A contactor's arc shield swings down onto its front terminal, and this spring catch must hold it there, let go when prised with a screwdriver, and stay on the shield when it is open. It rides on a clip 32 mm wide at the shield's foot, whose sides have slots 1.7 mm high, which start 15.3 mm behind its front face and are open at the rear; behind them stand the terminal's two wings, outer faces 28 mm apart and 2.5 mm thick, each with a window 6 mm high that runs from 16.7 to 24.2 mm behind the clip's front face. The foot arrives moving backward and about 29° downward, and pressing it home should take no more than a firm thumb. Yearly need: 2,000.

One bent wire can be spring and catch together. I use 1.5 mm stainless spring wire, which needs no plating, bent at 3 mm centreline radius throughout, so one tool makes every bend.

A front bar crosses the clip, and two legs run back 0.6 mm clear of its sides. Each leg has a hump that passes through the slot and drops 1.2 mm into the wing's window. The hump's rear flank is 30°, so it rides easily over the wing as the shield comes down. The front flank is 55°, which makes it harder to pull out than to push in and keeps the wire on the clip.

The legs are about 20 mm long, and the bar bends with them. Spreading a hump by 1.2 mm adds about 6 N per leg and 360 N/mm², modest for spring wire. The legs are bent closer than they sit, so they stay pressed in.

CAD program (CadQuery, mm):

```python
"""Catch wire, drawn as it sits on the clip. The origin is midway between the clip's sides, 74.5 mm behind its front face, at the wire's mid-height; the front is -y. Its legs are bent closer than they sit. The humps ride over the bends of the terminal's wings and drop into their windows; their steep side keeps the wire on the clip."""

import math
import cadquery as cq

HEX_HEAD = {4: 2.8, 5: 3.5, 6: 4}
TERMINAL_Y = -145.5
TERMINAL_T = 2.5
WING_X = 14
BLOWOUT_AT = (-78, 188)
SHIELD_X = 11
SHIELD_T = 4
FOOT_T = 1
WIRE_D = 1.5
WIRE_R = 3
WIRE_PLAY = 0.6
HUMP_Y, HUMP_DEPTH, HUMP_RAMPS, HUMP_TAIL = -55, 1.2, (55, 30), 9


def turned(point, angle, origin=(0, 0)):
    """A side-view point of a frame that stands at origin, tilted by angle."""
    x, y = point
    return (origin[0] + x * cos(angle) - y * sin(angle), origin[1] + x * sin(angle) + y * cos(angle))


def polar(length, angle, origin=(0, 0)):
    return turned((length, 0), angle, origin)


def hump(crest, r, ramps, side, tail):
    """Corners (x, y) of a tail that ramps in to a crest of radius r, and out again to a run at x = side."""
    front, rear = ramps
    corner = polar(r / cos((front + rear) / 2), 180 + (front - rear) / 2, (crest[0] + r, crest[1]))
    return [polar(tail, 90 - rear, corner), corner, polar((side - corner[0]) / sin(front), front - 90, corner)]


def sin(angle):
    return math.sin(math.radians(angle))


def cos(angle):
    return math.cos(math.radians(angle))


WALL_OUT = SHIELD_X + SHIELD_T
FOOT_FRONT = TERMINAL_Y - TERMINAL_T - HEX_HEAD[5] - BLOWOUT_AT[0]


def mirrored(*corners):
    """The right half of a symmetric outline, completed."""
    return [*corners, *[(-c[0], *c[1:]) for c in corners[::-1]]]


FOOT_X = WALL_OUT + FOOT_T
WIRE_X, WIRE_FRONT = FOOT_X + WIRE_PLAY + WIRE_D / 2, FOOT_FRONT - FOOT_T - WIRE_D / 2
WIRE_PATH = mirrored(*hump((WING_X - HUMP_DEPTH + WIRE_D / 2, HUMP_Y), WIRE_R, HUMP_RAMPS, WIRE_X, HUMP_TAIL), (WIRE_X, WIRE_FRONT))

corners = [cq.Vector(x, y, 0) for x, y in WIRE_PATH]
path = cq.Wire.makePolygon(corners).fillet(WIRE_R)

result = (
    cq.Workplane(cq.Plane(origin=corners[0], xDir=(0, 0, 1), normal=corners[1] - corners[0]))
    .circle(WIRE_D / 2)
    .sweep(path)
)
```
